Wearers of a leg chair choose between two sitting angles by turning a steel stop pin through 77° from outside the knee, and they need something to turn it with by finger, wet or muddy, against about 0.18 N m from a detent. With the cheek's outer face as datum, the pin's head is 13 mm across and 2.4 mm high and carries a knurled stub 6 mm in diameter that ends at 8.4 mm; a fixed cover surrounds it, 4.2 mm high, with an 11.8 mm round hole on the pin's axis. The part should stand out as little as it can, since clothes and the other leg pass close by, and 40,000 are made a year.

A torque of 0.18 N m calls for a short lever rather than a round knob: at 18 mm from the axis a finger pushes with 0.18 / 0.018 = 10 N.

The lever tapers from a 9 mm radius at the pin to 4.5 mm at the tip, which also shows which way it is set. It is only 5.4 mm thick and runs 0.6 mm above the cover, so it does not rub.

An 11 mm hub, drafted to 10.8 mm where it passes through the cover's hole, has 0.5 mm all round there and rests on the pin's head. Its bore is 5.9 mm, and pressing it on the 6 mm knurl fixes it without a screw. In PA6 that would fail in lasting wet: soaked PA6 grows by about 2.5%, which would widen the bore to 6.05 mm and leave it 0.05 mm loose. A tighter bore alone is no sure cure: at 5.7 mm the knurl would stretch dry PA6 by 0.3 / 5.7 = 5%, about where it yields, and the grip would creep away. So the knob is acetal, which the knurl stretches by only 0.1 / 5.9 = 1.7%, far below its yield. Soaked, acetal grows by less than 0.5%, so the bore stays under 5.93 mm and still grips by 0.07 mm. The bore is closed on top by the outer wall, so no mud enters there.

Acetal also gives a little under the knurl. The inside is hollow with 1.6 mm walls, so the thick end does not sink as a whole. The hub's own wall is about 2.5 mm, to bear the press, and can draw a faint ring into the outer face above it; that mars only the looks.

CAD program (build123d, mm):

```python
"""Angle knob. A flat, hollow lever with its rim on z = 0; its hub reaches through the cover to the stop pin's head.

The pin's axis is Z, and z = 0 lies 4.8 mm above the cheek's outer face.
"""

from math import acos, cos, hypot, sin
from build123d import *

DRAFT = 0.6
PLAY = 0.2
PIN_HEAD_H = 2.4
STOP_Y, STOP_Z = 33, -47
KNOB_R, KNOB_L, KNOB_TIP_R, KNOB_T, KNOB_WALL, KNOB_GAP = 9, 18, 4.5, 5.4, 1.6, 0.6
KNOB_HUB_D, STUB_D, STUB_L = 11, 6, 6  # the knob's hub, and the knurled stub on the pin's head
KNURL_PRESS = 0.1  # undersize of the bore on the knurl, for acetal
LOBE_TOP_R, LOBE_LOW_R = 14.5, 19.5
LOBE_L = hypot(STOP_Y, STOP_Z)
COVER_T = 4.2
UP = (Align.CENTER, Align.CENTER, Align.MIN)


def drafted(faces, depth, angle=DRAFT):
    """A prism that narrows by the draft angle from each of the faces."""
    prisms = []
    for face in faces:
        with BuildPart() as prism:
            extrude(face, amount=depth)
            draft(prism.faces().filter_by(Plane(face), reverse=True), Plane(face), angle)
        prisms.append(prism.part)
    return prisms


def lobe(inset=0, top=LOBE_TOP_R, low=LOBE_LOW_R, length=LOBE_L):
    """The knob's outline: a round end about the pin's axis and a second one at that length along x, joined by straight flanks. The default sizes are not used here."""
    top, low = top - inset, low - inset
    turn = acos((top - low) / length)
    a, b = (top * cos(turn), top * sin(turn)), (length + low * cos(turn), low * sin(turn))
    with BuildSketch() as sketch:
        with BuildLine():
            ThreePointArc(a, (-top, 0), (a[0], -a[1]))
            Line((a[0], -a[1]), (b[0], -b[1]))
            ThreePointArc((b[0], -b[1]), (length + low, 0), b)
            Line(b, a)
        make_face()
    return sketch.sketch


def knob_room():
    with BuildPart() as room:
        add(drafted(lobe(KNOB_WALL, KNOB_R, KNOB_TIP_R, KNOB_L).faces(), KNOB_T - KNOB_WALL, 2))
    return room.part


hub = PIN_HEAD_H - COVER_T - KNOB_GAP
with BuildPart() as knob:
    add(drafted(lobe(0, KNOB_R, KNOB_TIP_R, KNOB_L).faces(), KNOB_T, 2))
    fillet(knob.edges().group_by(Axis.Z)[-1], 1.5)
    add(knob_room(), mode=Mode.SUBTRACT)
    with Locations((0, 0, hub)):
        Cone(KNOB_HUB_D / 2 - 0.15, KNOB_HUB_D / 2, KNOB_T - KNOB_WALL - hub, align=UP)
    with Locations(Pos(0, 0, hub) * Rot(180, 0, 0)):
        CounterSinkHole((STUB_D - KNURL_PRESS) / 2, STUB_D / 2 + 0.5, STUB_L + PLAY, 90)

result = knob.part
```
